Needed: the toothed wheel that drives a rubber track at 1 m/s from a shaft turning at 75 rpm. The track has square windows, 22 × 22 mm, every 44.5 mm; the belt is 21 mm thick and its steel cords lie 14.5 mm from the inner face. Peak torque is 270 N m. The wheel sits on a hub with a 37.8 mm spigot, between two guide discs whose facing sides are 12 mm apart. Six M8 bolts clamp it on a 58 mm circle, and on the same circle two 10 mm dowels, opposite each other and midway between bolts, bring the torque. Sand and stones get between tooth and belt. 120 a year.

Speed gives the tooth count: 60 m/min / (75 × 0.0445 m) = 18. The cords keep their length round the bend, so the pitch radius is 18 × 44.5 / 2π = 127.5 mm. Less 14.5 mm, the belt's inner face rests on a root circle of 113 mm radius.

Teeth taper from 19 to 8 mm, so that they enter and leave the windows as the belt bends. They end at 131 mm radius, 3 mm below the belt's outer face. If one tooth took the whole pull, 270 / 0.1275 = 2.1 kN at the cords, its root would see 45 MPa. Wear matters more than strength.

So it is laser-cut from 12 mm C45 plate, and hardened and tempered to 42 HRC. Before that, the 38 mm bore is turned true to the teeth and the dowel holes are reamed to 10.1 mm. Both would be hard to cut afterwards.

The M8 bolts pass through 9 mm holes and only clamp.

CAD program (CadQuery, mm):

```python
"""Sprocket."""

import math
import cadquery as cq

CLEAR = {3: 3.4, 4: 4.5, 5: 5.5, 6: 6.6, 8: 9, 10: 11}
PLATE = 12
TEETH, ROOT_R, TIP_R, TOOTH_FOOT, TOOTH_TIP = 18, 113, 131, 19, 8
HUB_PILOT, HUB_PCD, HUB_BOLTS = 38, 58, 6
DOWEL_D = 10
DOWEL_PLAY = 0.1


def ring_of(diameter, count, start=0):
    """Points on a pitch circle."""
    return [(diameter / 2 * math.cos(a), diameter / 2 * math.sin(a)) for a in (math.radians(start + 360 * k / count) for k in range(count))]


DOWELS = ring_of(HUB_PCD, 2, 90)

tooth = (
    cq.Workplane("XY")
    .polyline([(ROOT_R - 1, -TOOTH_FOOT / 2), (TIP_R, -TOOTH_TIP / 2), (TIP_R, TOOTH_TIP / 2), (ROOT_R - 1, TOOTH_FOOT / 2)])
    .close()
    .extrude(PLATE)
)

sprocket = cq.Workplane("XY").circle(ROOT_R).extrude(PLATE)
for k in range(TEETH):
    sprocket = sprocket.union(tooth.rotate((0, 0, 0), (0, 0, 1), 360 * k / TEETH))

sprocket = (
    sprocket.edges("|Z")
    .fillet(3)
    .faces(">Z")
    .workplane(origin=(0, 0, PLATE))
    .pushPoints([(0, 0)])
    .hole(HUB_PILOT)
    .pushPoints(ring_of(HUB_PCD, HUB_BOLTS))
    .hole(CLEAR[8])
    .pushPoints(DOWELS)
    .hole(DOWEL_D + DOWEL_PLAY)
)

result = sprocket
```
